Behind the arm of an autosampler stands a white ABS tower, with hoses, a lead screw and a belt inside. A technician reaches them through an opening in its rear wall, a few times in the machine's life. This part closes it.

- Opening: 144 mm wide, 138 mm high, corners R8, in a flat wall.
- M3 inserts in the wall, 78 mm to each side of the opening's middle, level with its upper and lower edges.
- Around it, measured from the opening's centre: hose fittings and screwdriver holes begin 90 mm to each side; a weep hole that must stay open ends 83 mm below; the wall's rounded top edge starts 81 mm above.
- Occasional drips of water; nothing presses on it.
- It is seen from behind and should match the tower.
- 150 a year.

A flat cover without load needs only a sheet. White ABS, 2 mm thick, matches the tower in colour and grows with it in warmth, and it needs no coating. At 150 a year it is routed from sheet, since a laser melts and browns the edges of ABS and drives poisonous fumes out of it, hydrogen cyanide among them; a mould would gain nothing on a flat plate.

The plate is 168 x 150 mm with 6 mm corners. It laps the opening by 12 mm at the sides, where the inserts are, and by 6 mm above and below. That puts each of the four 3.4 mm holes 6 mm from both edges. The sides stay 6 mm clear of the nearest fittings and driver holes, and the lower edge ends 8 mm above the weep hole. There is no seal, since drips inside run down the wall and out through that hole.

The model, in CadQuery:

```python
"""Tower hatch. The opening's centre is at x = 0, z = 215, with z up; the wall's outer face is at y = 458, and y points to the rear."""

import cadquery as cq

SHEET = 2
CLEAR = {3: 3.4, 4: 4.5, 5: 5.5, 6: 6.6}  # clearance holes to ISO 273
TOWER_Y = (348, 458)
TOWER_OPENING = (72, (146, 284))
TOWER_HATCH_LAP = (12, 6)

(half, (low, top)), (side, end) = TOWER_OPENING, TOWER_HATCH_LAP

hatch = (
    cq.Workplane("XZ", origin=(0, TOWER_Y[1] + SHEET, (low + top) / 2))
    .rect(2 * (half + side), top - low + 2 * end)
    .extrude(SHEET)
    .edges("|Y")
    .fillet(6)
    .faces(">Y")
    .workplane(centerOption="CenterOfBoundBox")
    .rarray(2 * half + side, top - low, 2, 2)
    .hole(CLEAR[3])
)

result = hatch
```
